This plate is the spine of a motorised torch lifter on a dusty cutting table. Points are (x,y) in mm: x from the lower edge towards the ram's tip, y from the centreline, z off the machine.

- Machine's M6 screws, 8 mm reach: (−112.5,±50), (−152.5,±50).
- Feet tapped M4: ram plate (−5,±27), (−5,±51); bearing block (−214,±11), (−225,±11); motor plate (−260,−26), (−260,3), (−260,51).
- Their 4 mm dowels: (−5,±39), (−226,±22), (−260,−12), (−260,36).
- Limit switches, M3 screws reaching 5.7 mm in: pivots (−77.9,−29.3), (−173.3,−29.3); second screws (−55.7,−39.6), (−195.5,−39.6), adjustable 1.3 either way.
- Trough and circuit board, M3: (−53,29), (−183,29), (−238,−30), (−238,28).
- Cable clips, M4: (−95,−44), (−132.5,−44), (−213,26).
- Cover, 117.5 wide inside: M3 into both sides at x −61.5 and −203.5, z 4.5.

Peak load is 270 N along x, 119 mm beside the ram. We build 1,000 a year.

Everything locates from this plate, so it is one piece of 6061, milled from both faces and drilled from both sides, 265 x 117 x 8 mm. The width leaves 0.25 mm a side inside the cover, and the length runs 5 mm past the last row of feet.

The 8 mm thickness gives the machine's M6 screws 1.3 diameters of thread. The M4 screws for the feet come from behind. Their heads sit in counterbores 4.4 mm deep, so the back lies flat on the machine and 3.6 mm of plate stays under each head. The dowel holes are 0.03 mm under size for a press fit.

Each limit switch has a plain M3 thread at its pivot. Under its second screw runs a T-slot for a square nut, set square to the line between the two screws, so the switch can swing and be locked anywhere within its 1.3 mm either way. The slot's neck goes 6.4 mm deep to take the screw's point and leaves a 1.6 mm floor.

The part in build123d (millimetres):

```python
"""Back plate."""

import math
from build123d import *

PITCH = {3: 0.5, 4: 0.7, 5: 0.8, 6: 1, 12: 1.5}
CORE = {3: 2.5, 4: 3.3, 5: 4.2, 6: 5, 12: 10.5}
CLEAR = {3: 3.4, 4: 4.5, 5: 5.5}
BODY_L, BODY_W = 265, 117
BASE_T = 8
END_T = 10
COVER_LOW_X = (-61.5, -BODY_L + 61.5)
COVER_LOW_Z = 4.5
COVER_TAP, COVER_MOUTH = 8, 3.6
FOOT_SINK_D = 7.5
FOOT_SINK = 4.4
DOWEL_D = 4
DOWEL_FIT = 0.03
RAM_PLATE_SCREWS, RAM_PLATE_DOWELS = (-51, -27, 27, 51), (-39, 39)
MOTOR_PLATE_SCREWS, MOTOR_PLATE_DOWELS = (-26, 3, 51), (-12, 36)
MOUNT_PITCH = (40, 100)  # four M6 for the machine's carriage; its screws go in 8 at most
STROKE, OVERRUN = 130, 3  # between the limits; on to each pad, of which the braked motor takes 1.2
PAD_T = 9.5
BUSH_L = 57
BUSH_X = -END_T - PAD_T - OVERRUN - STROKE - BUSH_L
WING_AT = 2
WING_L = 43.2
CARRIAGE_X = BUSH_X + (BUSH_L - WING_L) / 2 - WING_AT
CARRIAGE_WALL = 4
WINDOW_W = 40
NUT_L = 20
HOLDER_PLAY, CAM_RAMP, CAM_ANGLE = 0.14, 5, 45  # the moving nut's holder works the limit switches with its bevelled corners
CAM_Y = (WINDOW_W - HOLDER_PLAY) / 2
NUT_X = CARRIAGE_X + CARRIAGE_WALL + NUT_L / 2
BLOCK_T = 8
BOSS_T = 21
BLOCK_X = BUSH_X - OVERRUN - PAD_T - BLOCK_T
BLOCK_SCREWS = [(y, at) for y in (-11, 11) for at in (5, BOSS_T - 5)]
BLOCK_DOWELS = [(y, BLOCK_T / 2) for y in (-22, 22)]
SWITCH_PITCH = (22.2, 10.3)
HINGE_X = -11.5
HINGE_Y = 8.2
LEVER_L = 25
ROLLER_D = 4.8
ROLLER_RISE = 3.6
LEVER_TRIP = 3.1
LEVER_HELD = 0.7
SLOT_NECK, SLOT_DEPTH, SLOT_LIP, SLOT_W, SLOT_H, SLOT_END, WELL_AT, WELL_D = 3.2, 6.4, 1.2, 6, 2, -3, 8.5, 8.5
CLIP_REACH = 10
TROUGH_X = -118
TROUGH_Y = 29
TROUGH_PITCH = 130
LOOP_FIXED = (-213, 36)
LOOM_Y, LOOM_CLIPS = -54, (-BODY_L / 2, -95)
BOARD_X = -244
BOARD_HOLES = [(-30, -6), (28, -6)]
DOWN = (Align.CENTER, Align.CENTER, Align.MAX)


def sin(degrees):
    return math.sin(math.radians(degrees))


def cos(degrees):
    return math.cos(math.radians(degrees))


def tan(degrees):
    return math.tan(math.radians(degrees))


def roller_at(slope):
    """The centre of a microswitch's roller, from the middle of its case."""
    return HINGE_X + LEVER_L * cos(slope) - ROLLER_RISE * sin(slope), HINGE_Y + LEVER_L * sin(slope) + ROLLER_RISE * cos(slope)


HELD_REACH = roller_at(LEVER_HELD)[1] + ROLLER_D / 2
TRIP_RISE = roller_at(LEVER_TRIP)[1] - roller_at(LEVER_HELD)[1]
TRIP_AHEAD = ROLLER_D / 2 * tan(CAM_ANGLE / 2) + TRIP_RISE / tan(CAM_ANGLE)  # the roller on the ramp, before the dwell
CAM_DWELL = NUT_L - 2 * CAM_RAMP
SWITCH_Y = CAM_Y + HELD_REACH
LIMIT_SHIFT = CAM_DWELL / 2 + TRIP_AHEAD - roller_at(LEVER_TRIP)[0]
LIMIT_X = (NUT_X - LIMIT_SHIFT, NUT_X + STROKE + LIMIT_SHIFT)
ZERO_X = NUT_X - CAM_DWELL / 2 + roller_at(LEVER_HELD)[0]  # a third switch, which rides on the moving carriage: no hole in this plate is for it
SWITCH_HOLES = [(side * SWITCH_PITCH[0] / 2, -side * SWITCH_PITCH[1] / 2) for side in (-1, 1)]
FOOT_SCREWS = [(-END_T / 2, y) for y in RAM_PLATE_SCREWS] + [(BLOCK_X + at, y) for y, at in BLOCK_SCREWS] + [(-BODY_L + END_T / 2, y) for y in MOTOR_PLATE_SCREWS]
DOWELS = [(-END_T / 2, y) for y in RAM_PLATE_DOWELS] + [(BLOCK_X + at, y) for y, at in BLOCK_DOWELS] + [(-BODY_L + END_T / 2, y) for y in MOTOR_PLATE_DOWELS]
MOUNTS = [(-BODY_L / 2 + i * MOUNT_PITCH[0] / 2, k * MOUNT_PITCH[1] / 2) for i in (-1, 1) for k in (-1, 1)]
LIMIT_SCREWS = [(at + way * x, y - SWITCH_Y) for at, way in zip(LIMIT_X, (-1, 1)) for x, y in SWITCH_HOLES]
ZERO_SCREWS = [(SWITCH_Y - y, ZERO_X - x - CARRIAGE_X) for x, y in SWITCH_HOLES]
LIMIT_PIVOTS, LIMIT_LOCKS, (ZERO_PIVOT, ZERO_LOCK) = LIMIT_SCREWS[::2], LIMIT_SCREWS[1::2], ZERO_SCREWS
SLOT_ANGLE = math.degrees(math.atan2(*SWITCH_PITCH))  # square to the line between a switch's screws
LIMIT_SLOTS = [Plane((x, y, BASE_T), (way * cos(SLOT_ANGLE), sin(SLOT_ANGLE), 0), (0, 0, 1)) for (x, y), way in zip(LIMIT_LOCKS, (-1, 1))]
TROUGH_SCREWS = [(TROUGH_X + side * TROUGH_PITCH / 2, TROUGH_Y) for side in (-1, 1)]
BOARD_SCREWS = [(BOARD_X - y, x) for x, y in BOARD_HOLES]
FIXED_CLIPS = [*[((x, LOOM_Y), 90) for x in LOOM_CLIPS], (LOOP_FIXED, -90)]
CLIP_SCREWS = [(x, y + CLIP_REACH * sin(turn)) for (x, y), turn in FIXED_CLIPS]


def facing(point, outward):
    """A hole's or screw's place on a face."""
    return Location(Plane(origin=point, z_dir=outward))


def drill_depth(size, depth):
    """How deep the core hole under a blind thread goes."""
    return depth + 2 * PITCH[size]


def tapped_hole(size, depth):
    Hole(size / 2, depth)
    Hole(CORE[size] / 2, drill_depth(size, depth))


def cover_hole():
    tapped_hole(3, COVER_TAP)
    CounterSinkHole(3 / 2, COVER_MOUTH / 2, COVER_TAP, counter_sink_angle=90)


def switch_slot():
    """A T-slot below z = 0, from under a switch's screw along +x to the well that its nut drops into."""
    with BuildPart() as slot:
        for width, top, height in ((SLOT_NECK, 0, SLOT_DEPTH), (SLOT_W, SLOT_LIP, SLOT_H)):
            with BuildSketch(Plane.XY.offset(-top)):
                with Locations(((SLOT_END + WELL_AT) / 2, 0)):
                    SlotCenterToCenter(WELL_AT - SLOT_END, width)
            extrude(amount=-height)
        with Locations((WELL_AT, 0)):
            Cylinder(WELL_D / 2, SLOT_LIP + SLOT_H, align=DOWN)
    return slot.part


slot = switch_slot()
with BuildPart() as plate:
    Box(BODY_L, BODY_W, BASE_T, align=(Align.MAX, Align.CENTER, Align.MIN))
    with Locations(*[facing((x, y, 0), (0, 0, -1)) for x, y in FOOT_SCREWS]):
        CounterBoreHole(CLEAR[4] / 2, FOOT_SINK_D / 2, FOOT_SINK)
    with Locations(*DOWELS):
        Hole((DOWEL_D - DOWEL_FIT) / 2)
    with Locations(*MOUNTS):
        Hole(6 / 2)
    with Locations(*CLIP_SCREWS):
        Hole(4 / 2)
    with Locations(*LIMIT_PIVOTS, *TROUGH_SCREWS, *BOARD_SCREWS):
        Hole(3 / 2)
    with Locations(*LIMIT_SLOTS):
        add(slot, mode=Mode.SUBTRACT)
    with Locations(*[facing((x, side * BODY_W / 2, COVER_LOW_Z), (0, side, 0)) for x in COVER_LOW_X for side in (-1, 1)]):
        cover_hole()

result = plate.part
```
